A child slides this piece with a fingertip to connect or free a toy rover's wheels. It must click into two places 2.8 mm apart and stay there.

Datum: x from the clutch axis, square to the gearbox's back wall; u along that axis from the near end of the wall's slot.
- Wall: x = 12.2 to 13.5. Slot: u = 0 to 4.8, 6.4 mm high. The slot's ends are the stops.
- Ridge on the wall's outer face: centred at u = −5.0, 0.5 mm high, 2.3 mm wide at its foot.
- Clutch disc: 14.2 mm diameter, u = 3.0 to 4.3 when driving. It turns at 50 rpm. Dogs cover its near face out to 4.6 mm radius.
- Gears fill a 7.2 mm radius below u = 0.6. The far wall is at u = 9.4.

The slot is open at one side until the case is closed. Moulds open straight, without sliding cores. Volume: 100,000 a year.

One ABS moulding does three jobs: fork, spring and handle. Its whole outline lies in one plane and is 6 mm high, so a straight two-part mould forms it. Upright walls would drag in the mould, so they lean 0.5° each way from mid-height, which takes only 3 × tan 0.5° = 0.03 mm off each wall at the edges.

A 2 mm neck in the 4.8 mm slot gives exactly 2.8 mm of travel. Two leaves, 1 mm thick, straddle the wall. Each ends in a rounded pip that presses on the wall with 0.1 mm of bend, so the selector does not rattle. The outer pip rests on one side of the ridge or the other.

Crossing the ridge, the leaves share the lift and bend about 0.35 mm each. Over 6.4 mm that is 3 × 2300 × 1 × 0.35 / (2 × 6.4²) = 29 MPa, below ABS's yield of about 45 MPa. That holds for a smooth root only. At a sharp inner corner on a leaf's stretched side, the stress at least doubles and passes yield. Both roots therefore have a 0.3 mm radius there: it fits in the 0.35 mm between the inner leaf and the wall, and leaves about 1.4 × 29 = 41 MPa.

The fork has 0.1 mm of play on each side of the disc. It touches only on small pads 5.2 to 5.9 mm from the axis: outside the dogs, yet close to the centre, so that it tips the disc little.

The part in CadQuery (millimetres):

```python
"""Selector. x is the distance from the clutch axis; y runs against the brief's u, and y = 0, the neck's middle, lies at u = 1 when driving; z = 0 is at mid-height. Two leaves straddle the back wall; the outer one's pip clicks over the ridge. The fork's pads hold the clutch's disc."""

import math
import cadquery as cq

WALL = 1.3
DRAFT = 1
SELECTOR_DRAFT = 0.5  # each way from mid-height
PLAY = 0.2  # running fits and end play
END_PLAY = 0.1  # between the gears of one stack, and between the fork and each side of the disc
SELECTOR_PRELOAD = 0.1
WHEEL_W, PINION_L = 1.5, 4.5
SECOND_Y = 3.7
DOG_R = (2.4, 4.6)
DOG_H = 2.2
CLUTCH_W = 1.3
BOX_BACK = 13.5
SELECTOR_Y, SELECTOR_H, SELECTOR_NECK, SELECTOR_PLATE, SELECTOR_LEAF, SELECTOR_T = -4.3, 6, 2, 4.3, 7.4, 1  # SELECTOR_Y: the neck's middle when driving, from the case's joint
SELECTOR_PIP = 0.8
SELECTOR_ROOT = 0.3  # radius at the leaves' roots
DETENT_H = 0.5


def slope(angle):
    return math.tan(math.radians(angle))


COMPOUND_L = WHEEL_W + PINION_L
CLUTCH_GEAR_Y = SECOND_Y - COMPOUND_L - END_PLAY
CLUTCH_Y = CLUTCH_GEAR_Y - WHEEL_W - DOG_H - PLAY

lean = (SELECTOR_Y + SELECTOR_LEAF) * slope(DRAFT)
inner, outer, neck, end = BOX_BACK - WALL - 0.35, BOX_BACK + DETENT_H + 0.15, SELECTOR_NECK / 2, SELECTOR_LEAF + SELECTOR_PIP / 2
fork, jaw, tip, throat = CLUTCH_Y - CLUTCH_W / 2 - SELECTOR_Y, CLUTCH_W / 2 + END_PLAY, DOG_R[1] + 0.4, inner - SELECTOR_T
back, handle = outer + SELECTOR_T, BOX_BACK + 6.2

# One pad of the fork: x, and the distance from the disc's side
pad = [(tip, 1.5), (tip, 0.2), (tip + 0.2, 0), (tip + 0.9, 0), (tip + 1.3, 0.25), (throat - 0.4, 0.25)]
corners = [
    (inner, end),
    (throat, end),
    (throat, neck),
    (throat - 0.4, neck - 0.4),
    (throat - 0.4, fork + jaw + 1.5),
    *[(x, fork + jaw + y) for x, y in pad],
    *[(x, fork - jaw - y) for x, y in reversed(pad)],
    (inner - 0.4, fork - jaw - 1.5),
    (inner, fork - jaw - 1.1),
    (inner, -neck),
    (BOX_BACK + 0.1, -neck),
    (BOX_BACK + 0.1, -SELECTOR_PLATE),
    (back, -SELECTOR_PLATE),
    (back, -0.75),
    (handle, -0.75),
    (handle, 0.75),
    (back, 0.75),
    (back, end),
    (outer, end),
    (outer, neck),
    (inner, neck),
]
profile = cq.Wire.makePolygon([cq.Vector(x, y, 0) for x, y in corners], close=True)
profile = profile.fillet2D(0.5, [v for v in profile.Vertices() if v.X > handle - 0.01])
# The ridge stretches both leaves on the wall's side, so their roots are rounded there
profile = profile.fillet2D(
    SELECTOR_ROOT,
    [v for v in profile.Vertices() for x in (inner, outer) if math.dist((v.X, v.Y), (x, neck)) < 0.01],
)

# The lower half narrows from mid-height down; the upper half is its mirror image
narrowed = profile.offset2D(-SELECTOR_H / 2 * slope(SELECTOR_DRAFT), "intersection")[0]
bottom = narrowed.translate(cq.Vector(0, 0, -SELECTOR_H / 2))
selector = cq.Workplane(obj=cq.Solid.makeLoft([profile, bottom]))
for x, way in ((BOX_BACK - WALL - lean, -1), (BOX_BACK - lean, 1)):  # each leaf ends within its round pip
    pip = cq.Solid.makeCone(
        SELECTOR_PIP - SELECTOR_H / 2 * slope(SELECTOR_DRAFT),
        SELECTOR_PIP,
        SELECTOR_H / 2,
        pnt=cq.Vector(x + way * (SELECTOR_PIP - SELECTOR_PRELOAD), SELECTOR_LEAF, -SELECTOR_H / 2),
    )
    selector = selector.union(cq.Workplane(obj=pip))

result = selector.mirror("XY", union=True)
```
